A sanitary valve has a round, upright body, and this part carries the liquid from its side to the customer's pipe.

- Datum: the crossing of the body's vertical axis and the outlet's horizontal axis.
- The body's outside is 39 mm in radius, down to 23 mm below the datum. From there it tapers to 37 mm at 26.5 mm below.
- The body has a 48.6 mm hole on the outlet's axis.
- The customer's pipe is 51 × 1.2 mm dairy tube (ISO 2037). It starts 62 mm from the datum.
- Contents: milk, beer, juice and hot cleaning liquor, from vacuum to 10 bar and -10 to 140 °C.
- No step or crevice may hold product.
- 1,000 a year.

The part has to continue the customer's pipe without a step, so I make it from the same 51 × 1.2 mm tube, in 316L. The bore is then 48.6 mm at both ends, level with the body's hole and with the pipe. At 10 bar the hoop stress is 1 × 49.8 / 2.4 = 21 MPa, so nothing calls for a thicker wall.

The outer end is sawn square at 62 mm for a butt weld. The inner end is coped to the body's 39 mm radius, which gives the TIG weld a close gap all round. At the sides the tube reaches back to 29.5 mm from the axis.

The tube's lowest wall lies 24.3 to 25.5 mm below the datum, where the body already tapers. A plain cylindrical cope would leave a gap there, so the bottom lip follows the taper inward.

The part in FreeCAD (millimetres):

```python
"""Side port."""

import FreeCAD as App
import Part
from FreeCAD import Vector

PORT_Z = 63
CLAMP_Z = 106
TUBE_D, TUBE_WALL, PORT_X = 51, 1.2, 62  # weld ends for ISO 2037 dairy tube 51 x 1.2
BOWL_R = 39
BOWL_STEP = [(37, 36.5), (BOWL_R, 40)]

(step_r, step_z), (_, wall_z) = BOWL_STEP
step = Part.makeCone(step_r, BOWL_R, wall_z - step_z, Vector(0, 0, step_z - PORT_Z))
wall = Part.makeCylinder(BOWL_R, CLAMP_Z - wall_z, Vector(0, 0, wall_z - PORT_Z))
bowl = step.fuse(wall)
step_edges = [
    e
    for e in bowl.Edges
    if isinstance(e.Curve, Part.Circle)
    and abs(e.Curve.Center.z - (wall_z - PORT_Z)) < 1e-6
]
bowl = bowl.makeFillet(1, step_edges)
# keep the seam of the bowl away from the port
bowl = bowl.rotated(Vector(0, 0, 0), Vector(0, 0, 1), 180)

outer = Part.makeCylinder(TUBE_D / 2, PORT_X, Vector(0, 0, 0), Vector(1, 0, 0))
inner = Part.makeCylinder(TUBE_D / 2 - TUBE_WALL, PORT_X, Vector(0, 0, 0), Vector(1, 0, 0))

result = outer.cut(inner).cut(bowl)
Part.show(result)
```
